- Carries and drives a magnetic pipe crawler, and leads a ring magnet's flux into the pipe. 2,000 a year.
- Datum: machine's middle, measured outward along the axle.
- Axle: 15.97 mm, with a 5 × 5 × 14 round-ended key centred at 36, its top 10 from the axis. A collar or M16 nut, up to 28 across, clamps from 49.5 outward.
- Magnet: 45 × 22 mm ring, its face at 28.
- Felt ring: 45 × 57 × 5 round the magnet, resting on a fixed land at 24; needs a fifth of squeeze.
- Room: radius 41, from 23 to 60.6. Fixed covers nearby reach radius 35.5 and must clear the pipe.
- Torque: 9 N m if one wheel does the whole climb; up to 86 in a snag.
- Runs on scaly steel among slag. A module 0.8 hob is in the shop.

Flux and grip both want soft steel touching the pipe, so the wheel is turned from S235 without a tyre. At the magnet's rim the steel is 30.5 mm thick: π × 45 × 30.5 = 4,300 mm² for the flux from 1,210 mm² of magnet.

A diameter of 78 mm holds the fixed covers 3.5 mm off the pipe and runs 2 mm inside its well. The tread is 29 mm wide, with 95 straight teeth cut by the existing hob.

The inner face has a cup 56 mm across and 2.5 deep. Its floor meets the magnet and presses the felt to 4 mm. A 38 mm recess outside takes the collar or nut.

The keyway is broached right through. The climb loads it to 9,100/8.8/21.6 = 48 MPa. An 86 N m snag would give about 450 MPa, beyond yield, unless friction in the clamped stack takes a share; that needs a test.

The model, in build123d:

```python
"""Wheel."""

from collections import namedtuple
from math import acos, atan, cos, degrees, pi, radians, sin, sqrt, tan
from build123d import *

Gear = namedtuple("Gear", "module teeth width shift helix backlash", defaults=(0, 0, 0.06))
UP = (0, 0, 1)
SIDES = (-1, 1)
PRESSURE_ANGLE = 20


def sind(angle):
    return sin(radians(angle))


def cosd(angle):
    return cos(radians(angle))


def tand(angle):
    return tan(radians(angle))


def polar(radius, angle, z=0):
    return (radius * cosd(angle), radius * sind(angle), z)


def half_section(outside, inside=()):
    """Half the section of a round piece, from rows of (diameter, z) or (diameter, z, radius of the arc that ends there)."""
    rows = [*outside, *reversed(inside or [(0, outside[0][1]), (0, outside[-1][1])])]
    points = [Vector(row[0] / 2, 0, row[1]) for row in rows]
    edges = []
    for a, b, row in zip(points, points[1:] + points[:1], rows[1:] + rows[:1]):
        if len(row) > 2:
            rise = row[2] - sqrt(row[2] ** 2 - (b - a).length ** 2 / 4)
            edges.append(Edge.make_three_point_arc(a, (a + b) / 2 + Vector(b.Z - a.Z, 0, a.X - b.X).normalized() * rise, b))
        elif (b - a).length > 1e-6:
            edges.append(Edge.make_line(a, b))
    return Face(Wire(edges))


def chamfered(d, start, end, size):
    """Rows of a plain diameter with both ends chamfered; a negative size suits a bore."""
    return [(d - 2 * size, start), (d, start + abs(size)), (d, end - abs(size)), (d - 2 * size, end)]


def block(x0, x1, y0, y1, z0, z1, mode=Mode.ADD):
    with Locations(((x0 + x1) / 2, (y0 + y1) / 2, (z0 + z1) / 2)):
        Box(abs(x1 - x0), abs(y1 - y0), abs(z1 - z0), mode=mode)


def pitch_d(g):
    return g.module * g.teeth / cosd(g.helix)


def tip_d(g):
    return pitch_d(g) + 2 * g.module * (1 + g.shift)


def root_d(g):
    return tip_d(g) - 4.5 * g.module


def tooth_outline(g):
    """All involute teeth of a gear, with one tooth centred on +x."""
    alpha = atan(tand(PRESSURE_ANGLE) / cosd(g.helix))
    pitch, tip, root = pitch_d(g) / 2, tip_d(g) / 2, root_d(g) / 2
    base = pitch * cos(alpha)
    at_pitch = (pi / 2 + 2 * g.shift * tand(PRESSURE_ANGLE)) / g.teeth - g.backlash / pitch / 2

    def half(r):
        roll = acos(min(base / r, 1))
        return degrees(at_pitch + tan(alpha) - alpha - tan(roll) + roll)

    low, edges, step = max(root, base), [], 360 / g.teeth
    for k in range(g.teeth):
        for side in SIDES:
            edges.append(Edge.make_three_point_arc(*(polar(r, k * step + side * half(r)) for r in (low, (low + tip) / 2, tip))))
            if low > root:
                edges.append(Edge.make_line(*(polar(r, k * step + side * half(low)) for r in (root, low))))
        edges.append(Edge.make_three_point_arc(*(polar(tip, k * step + side * half(tip)) for side in (-1, 0, 1))))
        edges.append(Edge.make_three_point_arc(*(polar(root, k * step + a) for a in (half(low), step / 2, step - half(low)))))
    return Face(Wire(edges))


def teeth(g, start):
    """Adds a gear's toothed part from z = start; helical teeth are centred on +x halfway up."""
    twist = degrees(2 * g.width * tand(g.helix) / pitch_d(g))
    outline = Location((0, 0, start), (0, 0, -twist / 2)) * tooth_outline(g)
    if twist:
        add(Solid.extrude_linear_with_rotation(outline, (0, 0, start), (0, 0, g.width), twist))
    else:
        extrude(outline, g.width, UP)


WHEEL_TEETH = Gear(0.8, 95, 29, 0.25, backlash=0)  # the straight knurl of the treads
WHEEL_IN, WHEEL_OUT, WHEEL_RIM_D, TREAD_Y = 25.5, 58.5, 74, 41.25
TREAD_START = TREAD_Y - WHEEL_TEETH.width / 2
RECESS_D, RECESS_Y = 38, 49.5  # takes the axle's collar or nut
AXLE_D = 16
AXLE_END = 72
KEY_W = 5
KEYWAY_TOP = 10.3
HUB_HALF = 12
MAGNET_L = 16
CUP_Y = HUB_HALF + MAGNET_L
CUP_D = 56
WHEEL = [(WHEEL_RIM_D - 1, WHEEL_IN), (WHEEL_RIM_D, WHEEL_IN + 0.5), (WHEEL_RIM_D, WHEEL_OUT - 1), (WHEEL_RIM_D - 2, WHEEL_OUT)]
WHEEL_BORE = [(CUP_D, WHEEL_IN), (CUP_D, CUP_Y), *chamfered(AXLE_D, CUP_Y, RECESS_Y, -0.5), (RECESS_D, RECESS_Y), (RECESS_D, WHEEL_OUT)]


def cut_keyway():
    block(0, KEYWAY_TOP, -KEY_W / 2, KEY_W / 2, -AXLE_END, AXLE_END, Mode.SUBTRACT)


with BuildPart() as wheel:
    revolve(half_section(WHEEL), Axis.Z)
    teeth(WHEEL_TEETH, TREAD_START)
    revolve(half_section(WHEEL_BORE), Axis.Z, mode=Mode.SUBTRACT)
    cut_keyway()

result = wheel.part
```
